Winding and brake leads cross a metal wall inside a servo motor, and the hole's edges must not chafe them.

- The wall is 6 mm thick with a 9 mm hole.
- Up to three leads of 2.2 mm pass through together, and must be able to be drawn out again for repairs.
- The bush goes in from the winding's side and must stay put when leads are pulled through toward the other side.
- Behind the wall, 10 mm are free before the next part.
- Beside the hole, a side wall stands 5.5 mm from its axis on the winding's side, and a boss 5 mm from its axis behind the wall.
- The leads come straight from a winding at about 120 °C; there is vibration.
- 3,000 a year.

Next to a winding at 120 °C nitrile would harden, so the rubber is silicone. It is also soft enough to snap in by hand, so the bush needs no other fastening.

The body is 9 mm across and 6 mm long, to fill the hole. On the winding's side a rim 10.6 mm wide and 1 mm thick stops it, so leads pulled toward the far side only seat it harder. At the other end a barb stands out 0.45 mm all round and springs open behind the wall. It tapers to 8.4 mm at its tip, which finds the hole, and reaches only 2 mm past the wall. Neither can grow: the rim clears the side wall by 0.2 mm, and the barb clears the boss by 0.05 mm.

The bore is 7 mm. Three 2.2 mm leads bundle to 4.7 mm, so they draw through easily, and 1 mm of silicone lies between them and the metal.

It is pressed in a two-part mould parted under the rim; the barb strips out of the cavity.

The model, in CadQuery:

```python
"""Lead bush. Pushed through the wall until its barb springs out behind it."""

import cadquery as cq

EDGE, LEAD_IN = 0.3, 0.5
WALL_T = 6
BUSH_D, BUSH_BORE, BUSH_RIM, BUSH_RIM_T = 9, 7, 10.6, 1
BARB, BARB_L = 0.45, 2

r = BUSH_D / 2

# (radius, z) corners, to revolve about z
bush = (
    cq.Workplane("XZ")
    .polyline([
        (BUSH_BORE / 2, -BUSH_RIM_T),
        (BUSH_RIM / 2, -BUSH_RIM_T),
        (BUSH_RIM / 2, 0),
        (r, 0),
        (r, WALL_T),
        (r + BARB, WALL_T),
        (r + BARB, WALL_T + LEAD_IN),
        (r - EDGE, WALL_T + BARB_L),
        (BUSH_BORE / 2, WALL_T + BARB_L),
    ])
    .close()
    .revolve(360, (0, 0, 0), (0, 1, 0))
)

result = bush
```
